In a vacuum ball valve a 76 mm polished ball with a 50 mm bore turns against a ring on each side, 4,000 rings a year. Measured along the pipe from the ball's centre, each ring sits in a 65 mm pocket from 24 mm to a floor at 34 mm, and a 54 × 4 O-ring behind it, squeezed to 3 mm, presses it on the ball with about 1.0 kN. It must seal at 1e-6 mbar, let the ball's port edges, broken by 0.5 mm, slide across it without being cut, turn with low friction, and survive baking at 150 °C.

Low friction, clean vacuum and 150 °C point to PTFE, turned from sintered tube. The sealing band is cut to the ball's own radius between 50 and 54.5 mm diameter, 3.1 mm wide. With the valve shut its axial area is 369 mm², so 1.0 kN gives 2.7 MPa. With the valve open, the 0.5 mm round on the port edge takes the band's inner 1.1 mm, which leaves 235 mm² and 4.3 MPa. Either is enough to bed the PTFE without squeezing it away.

Outside the band the face falls away by 10°. This ramp leads the port edges onto the band as the valve opens, so they do not meet a corner. As it shuts they come from the bore side and do meet one, the band's inner corner; it is blunt, at 131°, and there the 0.5 mm round on the port edges must do the leading.

The rim is 64.9 mm by 7 thick and fills the pocket's mouth. Behind it a 54 mm hub carries the O-ring and leaves it the 3 mm it needs. The hub ends at 33.6 mm, 0.4 short of the floor: the ring rests on rubber alone and has room to grow along the pipe when hot. Across the pipe the rim has only 0.1 mm, and at 150 °C PTFE outgrows the stainless steel pocket by nearly 1 mm. The pocket then squeezes the rim, and the ring may come out smaller and sit deeper. Before the 4,000 are turned, bake a trial pair in a valve at 150 °C, and check that they still seal and that their hubs still clear the floor.

The model, in build123d:

```python
"""Seat. The origin is the ball's centre."""

from math import asin, radians, sqrt, tan
from build123d import *

BORE = 50
EDGE = 0.4  # break on turned edges
PLAY = 0.1  # off the rim's diameter, so that it enters the pocket
BODY_L = 66
SPIGOT_H = 9
BALL_D = 76
SEAT_D, SEAT_RIM_T = 65, 7
SEAT_BAND_D, SEAT_RAMP = 54.5, 10  # the ball bears on a band 3 wide; a ramp leads its ports onto it
SEAT_HUB_D = 54
SEAT_GROOVE_H = 3
SEAT_FLOAT = 0.4
POCKET_H = SEAT_RIM_T + SEAT_GROOVE_H
SEAT_FRONT = BODY_L / 2 - SPIGOT_H
SEAT_STEP = SEAT_FRONT + SEAT_RIM_T
SEAT_BACK = SEAT_FRONT + POCKET_H - SEAT_FLOAT
SEAT_BAND_Z = sqrt(BALL_D**2 - SEAT_BAND_D**2) / 2
SEAT_MOUTH_D = SEAT_BAND_D + 2 * (SEAT_BAND_Z - SEAT_FRONT) / tan(asin(SEAT_BAND_D / BALL_D) - radians(SEAT_RAMP))


def disc(d, z0, z1, bore=0):
    """A disc or ring about Z."""
    with BuildPart(mode=Mode.PRIVATE) as part:
        with BuildSketch(Plane.XY.offset(z0)):
            Circle(d / 2)
            if bore:
                Circle(bore / 2, mode=Mode.SUBTRACT)
        extrude(amount=z1 - z0)
    return part.part


def rims(part, *places):
    """The circular edges about Z at these (diameter, height)."""
    circles = part.edges().filter_by(GeomType.CIRCLE)
    return [e for e in circles for d, z in places if abs(2 * e.radius - d) + (e.arc_center - Vector(0, 0, z)).length < 1e-3]


rim = SEAT_D - PLAY
with BuildPart() as seat:
    # Rim, and the hub that carries the O-ring
    add(disc(rim, SEAT_FRONT, SEAT_STEP, BORE))
    add(disc(SEAT_HUB_D, SEAT_STEP, SEAT_BACK, BORE))
    chamfer(rims(seat, (rim, SEAT_FRONT), (rim, SEAT_STEP)), EDGE)
    # Sealing band and ramp
    lip, band = (BORE / 2, sqrt(BALL_D**2 - BORE**2) / 2), (SEAT_BAND_D / 2, SEAT_BAND_Z)
    with BuildSketch(Plane.XZ):
        with BuildLine():
            RadiusArc(lip, band, BALL_D / 2)
            Polyline(band, (SEAT_MOUTH_D / 2, SEAT_FRONT), (0, SEAT_FRONT), (0, lip[1]), lip)
        make_face()
    revolve(axis=Axis.Z, mode=Mode.SUBTRACT)

result = seat.part
```
